A drive box, worn upright on the back, needs a removable lid on its outer face. The box is 138 mm wide and 194 mm high, with 14 mm bevels at the corners and walls of 1.6 mm. Measured from its middle, four posts 8.5 mm across with M3 threads end level with the rim, at ±58.5 mm across and 86.5 mm up, and at ±63.5 mm across and 73 mm down. Moving parts inside come within 4 mm of the rim. The lid carries a rocker switch for a 19.2 x 13 mm cut-out in a panel of 0.8 to 2.5 mm, 34 mm to the right and 70 mm down. Servos and electronics inside give off up to 15 W, which must escape. Twenty a year are wanted.

This is a large, lightly loaded cover that gets knocked against chairs, so I print it in ASA, outer face down, where it comes flat and needs no supports.

The skin is 1.6 mm, which also suits the switch's catches. A rim makes the lid 4 mm deep in all and keeps the skin stiff. Inside it a lip reaches 2 mm into the box with 0.3 mm of play, and is cut away round the posts.

The screws sit in solid pads, countersunk so that nothing catches. Opposite screws are 200 mm apart on two separate prints, so their holes are 3.6 mm wide, and a screw still finds its thread when it is 0.3 mm off centre. Its head then bears on one side of the countersink, which is enough hold for a lightly loaded cover, but it stands up to 0.3 mm proud and can catch. The countersinks must therefore grow from 6.8 to 7.4 mm across, which sinks each head 0.3 mm deeper.

Warm air rises, so there are two groups of six slots, one low to let air in and one high to let it out. Each slot is 2.5 x 24 mm, about 700 mm² in all, and too narrow for a finger.

CAD program (build123d, mm):

```python
"""Lid. z = 0 on the box's rim."""

import math
from functools import cache
from build123d import *

UP = (Align.CENTER, Align.CENTER, Align.MIN)
DOWN = (Align.CENTER, Align.CENTER, Align.MAX)
LEAD_IN = 0.3
M3_CLEAR = 3.4
M3_COARSE = 3.6
M3_SINK = 6.8
BOX_W = 138
BOX_H = 194
BOX_BEVEL = 14
BOX_WALL = 1.6
LID_T, LID_LIP = 4, 2
POST_D = 8.5
LID_SCREWS = [(side * x, y) for x, y in ((58.5, 86.5), (63.5, -73)) for side in (-1, 1)]  # over the box's four posts
VENT, VENT_PITCH, VENTS_AT = (2.5, 24), 7, ((-38, -42), (-32, 66))  # in low, out high
SWITCH_AT = (34, -70)
SWITCH_CUT_L = 19.2  # cut-out length
SWITCH_CUT_W = 13  # cut-out width
LID_HOLES = [Pos(*at) for at in LID_SCREWS]


@cache
def bore(d, depth, lead=LEAD_IN):
    """A hole down from z = 0, with a chamfered mouth."""
    with BuildPart() as hole:
        with BuildSketch(Plane.XZ):
            Polygon((0, 0), (0, -depth), (d / 2, -depth), (d / 2, -lead), (d / 2 + lead, 0), align=None)
        revolve(axis=Axis.Z)
    return hole.part


@cache
def sunk_hole(depth, d=M3_CLEAR):
    """Clearance for a countersunk M3 screw, down from z = 0."""
    return bore(d, depth, (M3_SINK - d) / 2)


def box_outline(inset=0):
    with BuildSketch() as outline:
        Rectangle(BOX_W - 2 * inset, BOX_H - 2 * inset)
        chamfer(outline.vertices(), BOX_BEVEL - inset * (2 - math.sqrt(2)))
    return outline.sketch


with BuildPart() as lid:
    extrude(box_outline(), amount=LID_T)
    chamfer(lid.faces().sort_by(Axis.Z)[-1].edges(), 0.8)
    extrude(box_outline(BOX_WALL + 0.3), amount=-LID_LIP)  # locating lip
    extrude(Pos(0, 0, LID_T - BOX_WALL) * box_outline(2 * BOX_WALL), amount=-2 * LID_T, mode=Mode.SUBTRACT)
    with Locations(*LID_HOLES):
        Cylinder(POST_D / 2 + 0.5, LID_LIP, align=DOWN, mode=Mode.SUBTRACT)
        Cylinder(POST_D / 2, LID_T - 1, align=UP)
    with Locations(*[Pos(0, 0, LID_T) * at for at in LID_HOLES]):
        add(sunk_hole(LID_T, M3_COARSE), mode=Mode.SUBTRACT)  # coarse, as they lie 200 apart on two prints
    with BuildSketch(Plane.XY.offset(LID_T)):  # vents and the main switch's opening
        with Locations(*VENTS_AT):
            with GridLocations(VENT_PITCH, 0, 6, 1):
                SlotOverall(VENT[1], VENT[0], rotation=90)
        with Locations(SWITCH_AT):
            Rectangle(SWITCH_CUT_L + 0.2, SWITCH_CUT_W)
    extrude(amount=-LID_T, mode=Mode.SUBTRACT)

result = lid.part
```
